At the head of a lift tower, two chain idlers need a seat between two posts, each 100 mm along the line of the posts and 200 mm across it. Take the midpoint between the posts as datum, x along their line and y away from the shaft: the posts centre on x = ±800, each with two M16 bolts at y = ±55, and a 60 mm wide beam runs between them from y = −104 to −44, just under the seat. A 10 mm cap closes each end of the beam, from x = ±732 to ±742; it reaches from y = −112 to 88 and is welded under the seat too. Each idler stands at x = ±405 between two upright cheeks, 80 mm over their outer faces, from y = −282 to −44; its chain, 36 mm wide, drops at y = −166 and pulls 2.4 kN down and 2.4 kN toward the shaft. Lift cables rise through the middle of the post at x = −800. Thirty a year.

One flat plate joins posts, beam and cheeks, and it fixes both idlers to each other in a single laser cut. It is 12 mm mild steel, 1,700 mm long.

The outline follows what lies under and over it:

- A strip 80 mm wide covers the 60 mm beam, with 10 mm a side for the welds.
- A tab 100 mm wide under each idler leaves 10 mm beside the cheeks and 8 mm in front of them, again for welds.
- The ends widen to cover the whole top of each post and the beam's cap beside it, with 10 mm for the weld on the cap's inner side.

The tabs reach past the beam, but they don't carry the idlers alone. The cheeks run back over the beam and stand on edge, so they take the bending.

A 50 mm hole lets each 36 mm chain through with 7 mm a side. Another of the same size passes the cables at one post. The bolt holes are 18 mm.

CAD program (OpenSCAD, mm):

```openscad
// Idler shelf. Strip over the far head beam with a tab under each idler; origin between the posts

$fn = 96;

CLEAR_M16 = 18;
TOWER_X = 850;  // half depth and half width
TOWER_Y = 1050;
POST_W = 200;
POST_D = 100;
POST_X = TOWER_X - POST_D / 2;
POST_Y = TOWER_Y - POST_W / 2;
SHAFT_Y = TOWER_Y - POST_W;  // inner flanges of the posts
SPLICE_BOLT = 55;
RISER_D = 50;
BEAM_T = 4;
DECK_T = 12;
HEAD_BEAM = [60, 120, 5];
HEAD_BEAM_L = 1464;  // with its caps, it leaves room for a fillet weld before each post
RAIL_BACK = SHAFT_Y - BEAM_T;
HANG_Y = 784;
FAR_CHAIN_X = 405;
SHELF_TAB = [100, 660];

back = RAIL_BACK + HEAD_BEAM[0] - POST_Y;
front = RAIL_BACK - POST_Y;
eps = 0.1;

module both_sides() {
    children();
    mirror([1, 0, 0]) children();
}

module block(xs, ys, zs) {
    translate([xs[0], ys[0], zs[0]])
        cube([xs[1] - xs[0], ys[1] - ys[0], zs[1] - zs[0]]);
}

module holes(d, depth, points) {
    for (p = points)
        translate([p[0], p[1], -eps])
            cylinder(d = d, h = depth + 2 * eps);
}

difference() {
    union() {
        block([-TOWER_X, TOWER_X], [front - 10, back + 10], [0, DECK_T]);
        both_sides() {
            block([HEAD_BEAM_L / 2 - 10, TOWER_X], [front, POST_W / 2], [0, DECK_T]);
            // runs on into the strip
            block([FAR_CHAIN_X - SHELF_TAB[0] / 2, FAR_CHAIN_X + SHELF_TAB[0] / 2],
                  [SHELF_TAB[1] - POST_Y, front], [0, DECK_T]);
        }
    }
    holes(RISER_D, DECK_T, [
        [FAR_CHAIN_X, HANG_Y - POST_Y],
        [-FAR_CHAIN_X, HANG_Y - POST_Y],
        [-POST_X, 0]
    ]);
    holes(CLEAR_M16, DECK_T, [for (i = [1, -1], j = [1, -1]) [i * POST_X, j * SPLICE_BOLT]]);
}
```
